- Soft end for a drone's landing skid; one at each end of two skids, so 120,000 a year.
- Skid end: a D section, 15 mm high and 12 mm deep, flat side toward the craft's middle. Its mid-height is 12 mm above the floor.
- Two saw-tooth barbs run over the skid's top, round side and underside, 6 and 12 mm from its end, standing 0.7 mm proud. The flat side is open and ribbed, and has none.
- A hard plastic clamp holds each skid to its leg, between the feet. Its lowest point is 1.4 mm above the floor.
- Must stay on in grass, without tools or adhesive.
- Load: a 0.78 kg craft landing at 15 g on two feet, about 60 N each.
- Used on paving, grass and indoor floors.

The foot has to cushion and also stretch over the barbs, so I press it from foam in a shut mould.

Its outside is a D, 24 mm high, which puts its underside on the floor with the skid's middle at 12 mm. That leaves 4.5 mm of foam under the skid. In a level landing it can give at most 1.4 mm before the clamps touch the floor; when the craft lands nose or tail first, on two feet, the clamps stand higher and it can give more. A landing on one skid also puts about 60 N on each of two feet, but the clamp between them leaves much the same 1.4 mm, so the foam must be firm enough to carry 60 N within that. It is 20 mm deep and reaches 3.5 mm behind the skid's flat side, so foam surrounds the section.

The socket is 13.4 × 10.4 mm, or 0.8 mm tighter than the skid on every side. With the barbs biting into it, that grip replaces glue. It is 17 mm deep, so both barbs lie well inside, and the closed end adds 4 mm of foam against a bump from ahead or behind. The end and the flat side's corners are rounded by 1.5 mm. The socket and the outside both open along the skid, so the mould is simple.

The part in CadQuery (millimetres):

```python
"""Foot. Its mouth lies on x = 0 and looks toward -x.
The skid's flat side lies on y = 0, and its mid-height on z = 0, which is 12 mm above the floor."""

import math
import cadquery as cq

SKID_H = 15
SKID_DEPTH = 12
FOOT_H, FOOT_DEPTH, FOOT_L, FOOT_END, FOOT_SIDE, FOOT_GRIP = 24, 20, 21, 4, 3.5, 1.6


def slope(degrees):
    return math.tan(math.radians(degrees))


across = cq.Plane(origin=(0, 0, 0), xDir=(0, 0, -1), normal=(1, 0, 0))


def dee(wide, deep, back=0.0):
    """A D section: its flat side lies on the sketch's x axis (or so far behind it), and it bulges toward +y."""
    lean = 1.5
    radius = (wide / 2 - deep * slope(lean)) / (1 / math.cos(math.radians(lean)) - slope(lean))
    edge_x = radius * math.cos(math.radians(lean))
    edge_y = radius * math.sin(math.radians(lean)) + deep - radius
    foot = wide / 2 + back * slope(lean)
    return (
        cq.Workplane(across)
        .moveTo(edge_x, edge_y)
        .threePointArc((0, deep), (-edge_x, edge_y))
        .lineTo(-foot, -back)
        .lineTo(foot, -back)
        .close()
    )


foot = (
    dee(FOOT_H, FOOT_DEPTH)
    .extrude(FOOT_L)
    .translate((0, -FOOT_SIDE, 0))
    .edges(">X or (|X and <Y)")
    .fillet(1.5)
)
mouth = (
    dee(SKID_H - FOOT_GRIP, SKID_DEPTH - FOOT_GRIP)
    .extrude(FOOT_L - FOOT_END)
    .translate((0, FOOT_GRIP / 2, 0))
)

result = foot.cut(mouth)
```
